A roller table's drive chain runs along one side, just inside the side plate. At each roller this part covers the chain and holds a plastic wear strip over it. 840 a year.

From the roller's axle:
- The side plate's outer face is the mounting face, with an M8 axle screw at the centre. The plate's top edge is 45 above the axle.
- The chain's middle is 18.8 inside that face, and its top is 37 above the axle.
- The strip is 12 × 12, centred over the chain, with its top at height 50 and an M4 thread in it.
- Rollers stand every 150 mm. Gripper fingers dip between them, so a band 60 wide midway between axles must stay open.

Bags, hands and powder come close, so no raw edge should face up.

The cap has to reach over the side plate and stop short of the fingers' way. A folded angle does both: one leg hangs outside on the axle screw, and the other lies over the chain. The roller's own screw clamps it, so it needs no fixing of its own.

It is laser-cut from 2.66 mm S235, folded once and painted. The width of 80 leaves 70 open between neighbours. The upright leg is 70 long, with a 9 mm hole 52.7 below the top face. That puts the underside at 50 above the axle, where the strip hangs, and 5 above the side plate's edge.

The top leg reaches 42 inward, well past the chain. A 4.5 mm hole in it, 21.4 from the outer face, lands over the chain's middle for the strip's M4 screw. The strip's underside is then at 38, 1 mm over the chain. The rounded fold faces outward.

CAD program (CadQuery, mm):

```python
"""Chain cap. x runs along the table, y down from the top face, z inward from the upright leg's outer face; the roller's axle is at x = 0, y = 52.66."""

import cadquery as cq

CLEAR = {3: 3.4, 4: 4.5, 5: 5.5, 6: 6.6, 8: 9, 10: 11, 12: 13.5, 16: 17.5, 20: 22}  # ISO 273
SHEET = 2.66
SKIN = 4.76
TABLE_IN = 385
ROLLER_UP = 157
TOOTH_W = 80
TOOTH_H = 202
CHAIN_X = 371
CAP_LEG, CAP_IN = 70, 42

CAP_DROP, GUIDE_IN = TOOTH_H - ROLLER_UP + SHEET + 5, TABLE_IN + SKIN + SHEET - CHAIN_X

cap = (
    cq.Workplane("YZ")
    .polyline([(0, 0), (CAP_LEG, 0), (CAP_LEG, SHEET), (SHEET, SHEET), (SHEET, CAP_IN), (0, CAP_IN)])
    .close()
    .extrude(TOOTH_W / 2, both=True)
    .edges(cq.selectors.NearestToPointSelector((0, SHEET, SHEET)))
    .fillet(1.5 * SHEET)
    .edges(cq.selectors.NearestToPointSelector((0, 0, 0)))
    .fillet(2.5 * SHEET)
)
cap = cap.cut(cq.Workplane("XY", origin=(0, CAP_DROP, 0)).circle(CLEAR[8] / 2).extrude(SHEET))
cap = cap.cut(cq.Workplane("XZ", origin=(0, 0, GUIDE_IN)).circle(CLEAR[4] / 2).extrude(-SHEET))

result = cap
```
